A wheel rocker on a mobile robot swings a few degrees about this pin, all day, in floor dust. Datum: the outer face of the outer wall, on the pin's axis.

- **Walls:** two, each 4.76 mm thick with a 25 mm reamed hole. The outer one spans 0 to 4.76 mm inward, the inner one 200 to 204.76.
- **Bushes:** two composite plain bushes in the rocker, bore 25, length 21.5, centred 17.7 and 187 mm inward. Each loads the pin with up to 4.5 kN.
- **Retainer:** a 4.76 mm plate lies on the outer wall's face, its straight edge 8.6 mm from the axis. It must stop the pin from turning and from sliding.

The pin goes in from outside, through a rocker that is only roughly lined up, and must come out the same way after years. Outside there is 50 mm of room in use. 600 a year.

Bending is mild: the bush's centre lies 15.4 mm from the wall's, so 4,500 x 15.4/1,534 mm³ = 45 MPa. Wear and rust matter more, so the pin is C45 bar, induction hardened, hard chromed and ground to 24.96.

It is 222 mm long. It passes the inner wall by 3.2 mm and stands 14 mm out of the outer one. The inner end has a 3 mm chamfer, which finds the bushes and the far hole as the rocker is lined up.

On the outside a slot 5 mm wide, its floor 8.5 mm from the axis, takes the retainer's edge and stops both turning and sliding. An M8 thread in the outer end, in a hole 16 mm deep, takes a puller, in case the pin has seized.

The part in build123d (millimetres):

```python
"""Pivot pin. z = 0 is the outer wall's outer face, and z points outward. The retainer's slot runs from -0.12 to 4.88."""

from build123d import *

PLATE_T = 4.76  # thickness of the walls and of the retainer
PIN_D, PIN_PLAY, PIN_L, PIN_OUT = 25, 0.04, 222, 14
PIN_LEAD, PULLER, PULLER_TAP = 3, 8, 16  # its nose finds the bushes; a puller's thread in its outer end
KEEPER_SEAT = 8.5
KEEPER_SLOT = 5


def about(middle, size):
    return (middle - size / 2, middle + size / 2)


def block(x, y, z, mode=Mode.ADD):
    with Locations((sum(x) / 2, sum(y) / 2, sum(z) / 2)):
        Box(abs(x[1] - x[0]), abs(y[1] - y[0]), abs(z[1] - z[0]), mode=mode)


def disc(d, z0, z1, mode=Mode.ADD):
    with Locations((0, 0, (z0 + z1) / 2)):
        Cylinder(d / 2, abs(z1 - z0), mode=mode)


with BuildPart() as pin:
    disc(PIN_D - PIN_PLAY, PIN_OUT - PIN_L, PIN_OUT)
    chamfer(pin.edges().sort_by(Axis.Z)[-1], 1)
    chamfer(pin.edges().sort_by(Axis.Z)[0], PIN_LEAD)
    disc(PULLER, PIN_OUT - PULLER_TAP, PIN_OUT, Mode.SUBTRACT)
    block(about(0, PIN_D), (KEEPER_SEAT, PIN_D), about(PLATE_T / 2, KEEPER_SLOT), Mode.SUBTRACT)

result = pin.part
```
